Lay out the bare board for a robot car's front display: outline, mounting and the holes for its two large parts. It stands upright between two decks that are 40 mm apart, and must stay up by itself until the upper deck is lowered onto it.

Both decks are 1.6 mm thick and have a round-ended slot on the same centre line. The lower slot is 1.9 wide and 7.8 long overall, the upper one 2.4 wide and 9.6 long.

On the front goes a 32 x 32 mm LED block with two rows of eight 0.5 mm pins, 2.54 mm pitch, rows 24 mm apart. The block stands 1.4 mm off the board. On the back goes a four-way right-angle header with 0.64 mm pins at 2.54 mm pitch; its plug should lie flat against the board. There is no load beyond plugging in. Pupils fit it without tools or screws. 10,000 are made a year.

No screws are allowed, so the board carries its own fixings: a tab 7.2 mm wide and 1.5 mm long at the top and bottom. In 1.6 mm FR4, the lower tab's four corners come 0.08 mm into the round ends of its slot. That light press holds the board upright. It is smaller than the usual tolerances, though: in laminate of 1.44 mm, a tab routed 0.1 mm narrow no longer grips, and the board leans. In laminate of 1.76 mm, a tab routed 0.1 mm too wide bites 0.17 mm, which may be too stiff for a pupil's hands. So the first boards of each batch are pressed into a lower deck by hand, and the tab is routed wider if they are loose, or narrower if they are stiff, by up to 0.3 mm. The upper tab is loose in its wider slot and is simply guided as the deck comes down.

Between its shoulders the board is 39.7 mm high, 0.3 mm less than the gap, so the decks never squeeze it. It is 32 mm wide, the same as the LED block.

The tabs' ends are chamfered 0.4 mm as a lead-in. A router leaves a radius in an inside corner, which would keep the shoulders off the deck, so each corner beside a tab gets a small round relief.

The header's holes lie low on the board, between the block's pin rows. The block covers some of its joints, so the header is soldered first. Its pins come 1.2 mm through the board and clear the block by 0.2 mm.

CAD program (FreeCAD, mm):

```python
"""Display board, drawn lying on its back: +y is up, +x the car's left, and the front faces +z. The origin is the middle of the back face."""

import math
import FreeCAD as App
import Part
from FreeCAD import Vector

SIDES = (1, -1)  # left, right
GRID = 2.54
ROUTED_PLAY = 0.3
BOARD = 1.6
LONG_POST = 40
ROUTER_R = 1
DISPLAY_SIZE = (32, LONG_POST - ROUTED_PLAY)
DISPLAY_TAB = (7.2, 1.5)
TAB_LEAD_IN = 0.4
BLOCK_ROWS = 24


def row(ways, pitch=GRID):
    return [(k - (ways - 1) / 2) * pitch for k in range(ways)]


PINS = {
    "J1": ([(9, -14.6 + y) for y in row(4)], 1),  # the header is soldered first: the block covers its joints
    "DS1": ([(s * BLOCK_ROWS / 2, y) for s in SIDES for y in row(8)], 0.9),
}


def display_outline():
    x, y = DISPLAY_SIZE[0] / 2, DISPLAY_SIZE[1] / 2
    tab_x, tab_y = DISPLAY_TAB[0] / 2, y + DISPLAY_TAB[1]
    relief = 0.6
    bend = ROUTER_R * (1 - math.sqrt(0.5))
    edges = []
    for s in SIDES:
        def line(*points):
            ends = [Vector(s * px, s * py, 0) for px, py in points]
            edges.extend(Part.LineSegment(a, b).toShape() for a, b in zip(ends, ends[1:]))

        def arc(*points):
            edges.append(Part.Arc(*[Vector(s * px, s * py, 0) for px, py in points]).toShape())

        line((x, ROUTER_R - y), (x, y - ROUTER_R))
        arc((x, y - ROUTER_R), (x - bend, y - bend), (x - ROUTER_R, y))
        line((x - ROUTER_R, y), (tab_x + 2 * relief, y))
        # reliefs, so that the routed shoulders seat
        arc((tab_x + 2 * relief, y), (tab_x + relief, y - relief), (tab_x, y))
        line(
            (tab_x, y), (tab_x, tab_y - TAB_LEAD_IN), (tab_x - TAB_LEAD_IN, tab_y),
            (TAB_LEAD_IN - tab_x, tab_y), (-tab_x, tab_y - TAB_LEAD_IN), (-tab_x, y),
        )
        arc((-tab_x, y), (-tab_x - relief, y - relief), (-tab_x - 2 * relief, y))
        line((-tab_x - 2 * relief, y), (ROUTER_R - x, y))
        arc((ROUTER_R - x, y), (bend - x, y - bend), (-x, y - ROUTER_R))
    return Part.Face(Part.Wire(edges))


outline = display_outline()
drilled = [Part.makeCylinder(drill / 2, BOARD + 2, Vector(x, y, -1)) for points, drill in PINS.values() for x, y in points]
board = outline.extrude(Vector(0, 0, BOARD)).cut(drilled)

result = board
Part.show(result)
```
